A pipette hangs on the index finger by a polypropylene hook, and this part cushions the finger inside it. Taking the handle's axis and the seam under the hook as datum, the hook's inner wall is a cylinder of 11.8 mm radius, its roof is about 22 mm above the seam, and the inside of its tip is 34.5 mm out; the hook narrows from about 23 mm wide at the root to 10 mm at the tip, and a soft grip that reaches 17 mm from the axis comes up to the seam from below. Gloved fingers up to 20 mm thick must fit, the thumb's 40 N presses the roof down on the finger, and each of the 20,000 made a year is steamed at 121 °C and wiped with ethanol.

What presses on the finger is the thumb's own force, 40 N. Spread over about 20 × 15 mm of skin that is 40 / 300 = 0.13 MPa, so the contact has to be broad and soft. A TPE that bonds to polypropylene is moulded straight into the hook, which leaves no joint for liquid to enter.

The liner is a saddle, highest along its middle and falling away to both sides, so no edge presses into the finger. Halfway up the hook it leaves 20.4 mm between root and tip, enough for the 20 mm finger. That allows about 1.7 mm of TPE at the root and 1.5 to 2.5 mm under the roof, thinning toward the tip.

At the seam it thickens to 5.2 mm and so reaches 17 mm from the axis, level with the grip below.

The part in FreeCAD (millimetres):

```python
"""Hook liner.

Heights run along the handle's axis from the pipette's lower end, so the seam lies at z = 179. The hook points to +x.
"""

import FreeCAD as App
import Part
from FreeCAD import Vector

SEAM_Z = 179
FLANK_FRONT = 7.6
HOOK_R = 11.8
FINGER = (22, 188.5)  # centre of the hook's curve


def oval(reach, half, full=1):
    """Control points of half an oval: an ellipse at fullness 0, squarer at 1."""
    side = [(0, half), ((0.55 + full / 4) * reach, half), ((1.325 - full / 8) * reach, (0.7 + full / 5) * half)]
    return [(x, -y) for x, y in side] + side[::-1]


def arch_section(points, y, factor):
    """A curve at y, scaled about the finger, and closed by a straight line."""
    points = [Vector(FINGER[0] + (x - FINGER[0]) * factor, y, FINGER[1] + (z - FINGER[1]) * factor) for x, z in points]
    curve = Part.BSplineCurve()
    curve.interpolate(points)
    return Part.Wire([curve.toShape(), Part.makeLine(points[-1], points[0])])


def finger_room():
    under = [(FLANK_FRONT, 176), (FLANK_FRONT, 182), (FLANK_FRONT, 188), (8, 192.5), (10, 196.9), (16.2, 200.3), (25.6, 200.3),
             (31.5, 196.6), (34.8, 189.5), (36, 176)]
    return Part.makeLoft([arch_section(under, y, factor) for y, factor in ((-13, 1), (0, 0.975), (13, 1))], True, True)


def liner_form():
    """A saddle for the finger. Each row: a point inside the hook, the crest, half the width."""
    rows = [((4, SEAM_Z), (17, SEAM_Z), 11.6), ((4.5, 184), (15, 184), 11.5), ((5.5, 190.5), (13.5, 189), 11.4),
            ((8.3, 198), (14.6, 194.2), 11), ((16, 201.3), (17.9, 197.8), 10.2), ((25.8, 201.3), (25.1, 198.5), 8.6),
            ((32.2, 197.2), (30.5, 195.5), 6.8), ((34.4, 193), (32.6, 192.1), 5.5), ((35.6, 189), (33.9, 188.8), 4.4)]
    sections = []
    for (x0, z0), (x1, z1), half in rows:
        poles = [Vector(x0 + u * (x1 - x0), y, z0 + u * (z1 - z0)) for u, y in oval(1, half, 0.5)]
        curve = Part.BezierCurve()
        curve.setPoles(poles)
        sections.append(Part.Wire([curve.toShape(), Part.makeLine(poles[-1], poles[0])]))
    return Part.makeLoft(sections, True, False, False, 8)


# the cylinder's seam is turned to -x, away from the liner
hook = Part.makeCylinder(HOOK_R, 40, Vector(0, 0, 170)).rotated(Vector(0, 0, 0), Vector(0, 0, 1), 180)
liner = liner_form().cut(hook).common(finger_room())

result = liner
Part.show(result)
```
